A toy chameleon wags its tail sideways about an upright post in its rump. This part carries the tail and takes the drive. Heights are from the floor, other places from the post's axis.
- Post: 7.1 mm across at 23 mm up, tapering 0.6° a side to its top at 40.5 mm. The rump's floor is at 23.4 mm.
- A washer 7.5 mm across covers the post, its underside at 40.7 mm.
- The ABS tail slides on from behind with a slot 9.5 mm wide, between 23.8 and 38.5 mm up. Its top is rounded, and has dropped to 37.7 mm at 6.7 mm to either side.
- The drive link, 1.8 mm thick, lies at 43.2 mm, 9 mm to the right. It turns on a shoulder screw with a 3 mm shoulder, 2.2 mm long, and a 2.3 mm tapping thread. It moves 2.5 mm back and 1.9 mm forward, twice a second.
- A fixed pivot, 7.7 mm across, hangs from above down to 41.6 mm. It should help only when a child wrenches the tail.

Make 150,000 a year.

The tail needs a long bearing, a grip that can't turn, and an arm. One ABS moulding gives all three, and ABS lets the tail be glued on.

A sleeve runs down the post from 40.4 to 23.5 mm. Its bore tapers with the post, so the play stays near 0.1 mm all the way and the tail doesn't nod. Outside, the sleeve is 9.4 mm square at its top, for the tail's slot. Its walls are thinnest at the foot, about 0.9 mm, where the glued tail backs all but the front one.

The arm is 1.7 mm thick and lies just above the tail. At 9 mm, the link's 2.5 mm swings the tail by 2.5 / 9 = 0.28 rad, about 16°, and its 1.9 mm gives 12° the other way. A boss lifts the shoulder screw's seat to 42.1 mm, so the 2.2 mm shoulder leaves the link free.

On top, a collar with an 8.3 mm bore surrounds the hanging pivot with 0.6 mm of play. It touches only when the tail is wrenched, and then the post is held at both ends. The washer keeps the lever down.

The part in FreeCAD (millimetres):

```python
"""Tail lever. A square sleeve on the rump's post, with a collar round the back's pivot and an arm for the link.."""

import math
import FreeCAD as App
import Part
from FreeCAD import Vector


def polar(start, length, angle):
    return start[0] + length * math.cos(math.radians(angle)), start[1] + length * math.sin(math.radians(angle))


def bearing(start, end):
    return math.degrees(math.atan2(end[1] - start[1], end[0] - start[0]))


RIB = 1.3
DRAFT = 0.6
CLOSE_PLAY = 0.1
SMALL_PILOT = 1.8
SMALL_BOSS = 4.6
TAIL_HIGH = 38.5
TAIL_FLOOR, TAIL_POST, TAIL_POST_TOP, TAIL_SQUARE, TAIL_ARM, TAIL_LINK_Z = 23.4, 7.1, 40.5, 9.4, 9, 43.2
TAIL_PIVOT, TAIL_PIVOT_Z, TAIL_PIVOT_PLAY = 7.7, (41.6, 44.6), 0.6  # hangs from the back, and bears only when the tail is forced
LINK_PIN_LONG = 2.2


def peg(at, d, root, tip, draft=DRAFT):
    """A boss that is d across at its root, or a hole that is d across at its mouth."""
    start, end = Vector(*at, root), Vector(*at, tip)
    long = abs(tip - root)
    if not draft:
        return Part.makeCylinder(d / 2, long, start, end - start)
    return Part.makeCone(d / 2, d / 2 - long * math.tan(math.radians(draft)), long, start, end - start)


def pin(at, d, root, tip):
    return peg(at, d, root, tip, 0)


def outline(corners, level, grow=0.0):
    """Lines and arcs anticlockwise round corners (a, b, radius of an arc about that centre)."""
    corners = [((a, b), r + grow) for a, b, r in corners]
    pairs = list(zip(corners, corners[1:] + corners[:1]))
    normals = [bearing(p, q) - math.degrees(math.acos((r - s) / math.dist(p, q))) for (p, r), (q, s) in pairs]
    edges = []
    for k, ((p, r), (q, s)) in enumerate(pairs):
        come, go = normals[k - 1], normals[k]
        sweep = (go - come) % 360
        edges.append(Part.Arc(*(Vector(*polar(p, r, come + sweep * f), level) for f in (0, 0.5, 1))).toShape())
        edges.append(Part.LineSegment(Vector(*polar(p, r, go), level), Vector(*polar(q, s, go), level)).toShape())
    return Part.Wire(edges)


def prism(corners, root, tip, draft=DRAFT):
    """A rib or pad that tapers from its root, or a pocket that tapers from its mouth."""
    first = outline(corners, root)
    if not draft:
        return Part.Face(first).extrude(Vector(0, 0, tip - root))
    last = outline(corners, tip, -abs(tip - root) * math.tan(math.radians(draft)))
    return Part.makeLoft([first, last], True, True)


def rect(a, b, r=0.4):
    (a0, a1), (b0, b1) = sorted(a), sorted(b)
    return [(a0 + r, b0 + r, r), (a1 - r, b0 + r, r), (a1 - r, b1 - r, r), (a0 + r, b1 - r, r)]


def about(centre, size):
    return centre - size / 2, centre + size / 2


low, top, eye, foot = TAIL_HIGH + 0.2, TAIL_POST_TOP - 0.1, (0, TAIL_ARM), TAIL_FLOOR + 0.1

lever = prism([(0, 0, 6.2), (*eye, 3)], low, top, 0)
lever = lever.fuse(prism(rect(about(0, TAIL_SQUARE), about(0, TAIL_SQUARE), 1.5), low + 0.1, foot))
lever = lever.fuse(peg((0, 0), TAIL_PIVOT + TAIL_PIVOT_PLAY + 2 * RIB, top, TAIL_PIVOT_Z[1]))
lever = lever.fuse(pin(eye, SMALL_BOSS, low - 0.6, TAIL_LINK_Z - LINK_PIN_LONG / 2))
lever = lever.removeSplitter()

lever = lever.cut(peg((0, 0), TAIL_POST + CLOSE_PLAY, foot, top))
lever = lever.cut(peg((0, 0), TAIL_PIVOT + TAIL_PIVOT_PLAY, top, TAIL_PIVOT_Z[1], -DRAFT))
lever = lever.cut(pin(eye, SMALL_PILOT, 30, 50))

result = lever.removeSplitter()
Part.show(result)
```
